A brick-sized servo needs its lower closure, which also plugs onto toy bricks. Heights are from its underside, x and y from its middle.

- The servo's frame sits on it at 9.6 mm: 23.8 x 15.8 mm outside, plus an ear 8 mm long at each end, and 21.2 x 11.4 mm inside, with seats at both ends for locating tabs 5 mm wide and 1.1 mm thick.
- Four screws, 1.2 x 20 mm with 2.3 mm heads, rise at (±10.1, ±5.8) into blind holes that run from 19.2 to 23.5 mm.
- A circuit board, 20.6 x 11 mm, with a notch of 2 mm radius round each screw, has its underside at 3.4 mm. A foam pad, 0.8 mm thick when free, must press it upwards.
- Three 1.2 mm wires, 1.25 mm apart, leave at −y at 4.85 mm. A tongue 3.9 x 1.2 mm comes down on them. Users may also want to lead them out underneath.
- Below: six brick studs, 4.8 x 1.8 mm, on an 8 mm grid.
- It may have to stand 100 N from above. Yearly need: 30,000.

The brick below and the board above settle the floor. Studs need a recess 1.9 mm deep, and the foam should be squeezed from 0.8 to 0.5 mm under a board at 3.4 mm. The floor therefore lies at 2.9 mm and is 1 mm thick. Corner ledges 0.3 mm high stop the board if a knock flattens the foam.

It is moulded in ABS, with tubes of 6.5 mm between the studs, as under a brick. Screw heads are sunk to 2.8 mm, so the tips reach 22.8 mm: 3.6 mm into the upper holes and 0.7 mm short of their ends.

The wires lie in a slot 3.9 mm wide, open at the top, so a soldered lead can be laid in and the tongue closes it. Outside, a channel 1.1 mm deep takes them down towards a 4.4 mm notch in the bottom edge. The notch runs right across the underside and cuts away the inner sides of both tubes so, unlike a brick, the cover grips only the four corner studs. The middle two studs would block the notch: to lead the wires out underneath, leave these two out below. Two end tabs, 0.8 mm high, locate the frame.

The model, in CadQuery:

```python
"""Bottom cover."""

import math
import cadquery as cq

GRID, BRICK_H, BRICK_GAP, SKIRT = 8, 9.6, 0.2, 1.5
SOCKET_H = 1.9
TUBE_D = 6.5
TUBE_BORE = 4.2
FINE_DRAFT = 0.6
CASE_L = 3 * GRID - BRICK_GAP
CASE_W = 2 * GRID - BRICK_GAP
PANEL_X, PANEL_DEPTH, PANEL_SLOPE, LEDGE_SLOPE = 9.4, 0.8, 0.6, 0.5
RIB_X, RIB_W, RIB_ROOT = 4, 0.8, 1.4
SILL_H = 1.4
NOTCH_W = 4.4
CHANNEL_W, CHANNEL_DEPTH, CHANNEL_Z = 6.4, 1.1, 2.7
ROOM_L, ROOM_W, PILLAR_R, LEDGE_R, LEDGE_H = 21.2, 11.4, 1.7, 2.5, 0.3
FLOOR_Z = 2.9
DECK_Z = 16.2
CASE_SCREW_Z = 2.8
CASE_SCREWS = [(x, y) for x in (-10.1, 10.1) for y in (-5.8, 5.8)]
CASE_HOLE_D = 1.35
CASE_HEAD_D = 2.4
LIP_T = 1.1
LIP_H = 0.8
TAB_L = 5
SLOT_W = 3.9
MOTOR_L = 12
BOARD_T = 0.8
BOARD_Z = DECK_Z - MOTOR_L - BOARD_T
WIRE_D = 1.2
LEAD_Z = BOARD_Z + BOARD_T + WIRE_D / 2 + 0.05


def level(z):
    return cq.Workplane("XY", origin=(0, 0, z))


def lean(height, angle=FINE_DRAFT):
    """How far a drafted wall leans over its height."""
    return height * math.tan(math.radians(angle))


def drafted(profile, height, growth):
    """A solid with sharp corners whose outline grows evenly over its height."""
    end = profile.offset2D(growth, "intersection")[0].moved(cq.Location((0, 0, height)))
    return cq.Workplane(obj=cq.Solid.makeLoft([profile, end], True))


def room(z):
    """The inside of the cover, with a screw pillar in each corner."""
    outline = (
        cq.Sketch()
        .rect(ROOM_L, ROOM_W)
        .push(CASE_SCREWS)
        .circle(PILLAR_R, mode="s")
        .reset()
        .vertices()
        .fillet(0.4)
        .reset()
        .wires()
        .val()
        .moved(cq.Location((0, 0, z)))
    )
    return drafted(outline, FLOOR_Z - z, -lean(z - FLOOR_Z))


def panels(z):
    """Three sunk panels between the ribs of each long side."""
    face, back = CASE_W / 2, CASE_W / 2 - PANEL_DEPTH
    root, edge = RIB_X - RIB_ROOT / 2, RIB_X - RIB_W / 2
    middle = level(z).polyline([
        (-root, back), (root, back), (edge, face), (edge, face + PANEL_DEPTH),
        (-edge, face + PANEL_DEPTH), (-edge, face),
    ]).close().val()
    side = level(z).polyline([
        (RIB_X + RIB_ROOT / 2, back), (PANEL_X - PANEL_SLOPE, back), (PANEL_X + PANEL_SLOPE, face + PANEL_DEPTH),
        (RIB_X + RIB_W / 2, face + PANEL_DEPTH), (RIB_X + RIB_W / 2, face),
    ]).close().val()
    end = drafted(side, BRICK_H, lean(BRICK_H))
    row = drafted(middle, BRICK_H, lean(BRICK_H)).union(end).union(end.mirror("YZ"))
    return row.union(row.mirror("XZ"))


def ledges(z, way):
    """The slope that ends the panels at height z; way is 1 if they lie above it."""
    face, back = CASE_W / 2 - 0.1, CASE_W / 2 - PANEL_DEPTH - 0.1
    ledge = (
        cq.Workplane("YZ")
        .polyline([(back, z), (face, z), (back, z + way * LEDGE_SLOPE)])
        .close()
        .extrude(PANEL_X + 0.1, both=True)
    )
    return ledge.union(ledge.mirror("XZ"))


cover = (
    level(0)
    .placeSketch(cq.Sketch().rect(CASE_L, CASE_W).vertices().fillet(0.2))
    .extrude(BRICK_H, taper=FINE_DRAFT)
    .cut(panels(SILL_H))
    .union(ledges(SILL_H, 1))
)

# the lead can be folded down here and laid through the notch
channel = level(CHANNEL_Z).center(0, -CASE_W / 2).rect(CHANNEL_W, 2 * CHANNEL_DEPTH).val()
channel = channel.fillet2D(0.3, channel.Vertices())
cover = cover.cut(drafted(channel, BRICK_H, lean(BRICK_H)))
cover = cover.cut(room(BRICK_H))

# ledges that stop the board if a knock squeezes the foam
stops = (
    level(FLOOR_Z)
    .pushPoints(CASE_SCREWS)
    .circle(LEDGE_R)
    .extrude(LEDGE_H)
    .intersect(level(FLOOR_Z).rect(ROOM_L, ROOM_W).extrude(LEDGE_H))
)
cover = cover.union(stops)

# tabs that enter the frame
tabs = (
    level(BRICK_H)
    .rarray(ROOM_L + LIP_T, 1, 2, 1)
    .rect(LIP_T, TAB_L)
    .extrude(LIP_H)
    .faces(">Z")
    .edges()
    .chamfer(0.3)
)
cover = cover.union(tabs)

slot = level(LEAD_Z - WIRE_D / 2).center(0, -CASE_W / 2 + CHANNEL_DEPTH).rect(SLOT_W, 3).val()
cover = cover.cut(drafted(slot, BRICK_H, lean(BRICK_H)))

# underside of a 2 x 3 brick
tubes = level(0).rarray(GRID, 1, 2, 1).circle(TUBE_D / 2).circle(TUBE_BORE / 2).extrude(SOCKET_H)
socket = (
    level(0)
    .rect(CASE_L - 2 * SKIRT, CASE_W - 2 * SKIRT)
    .extrude(SOCKET_H)
    .cut(tubes)
    .union(level(0).rect(NOTCH_W, 2 * CASE_W).extrude(SOCKET_H))
)
cover = cover.cut(socket)

cover = cover.cut(level(0).pushPoints(CASE_SCREWS).circle(CASE_HEAD_D / 2).extrude(CASE_SCREW_Z))
bore = cq.Solid.makeCone(CASE_HOLE_D / 2, CASE_HOLE_D / 2 + lean(BRICK_H), BRICK_H)
cover = cover.cut(level(0).pushPoints(CASE_SCREWS).eachpoint(lambda loc: bore.moved(loc), True))

result = cover
```
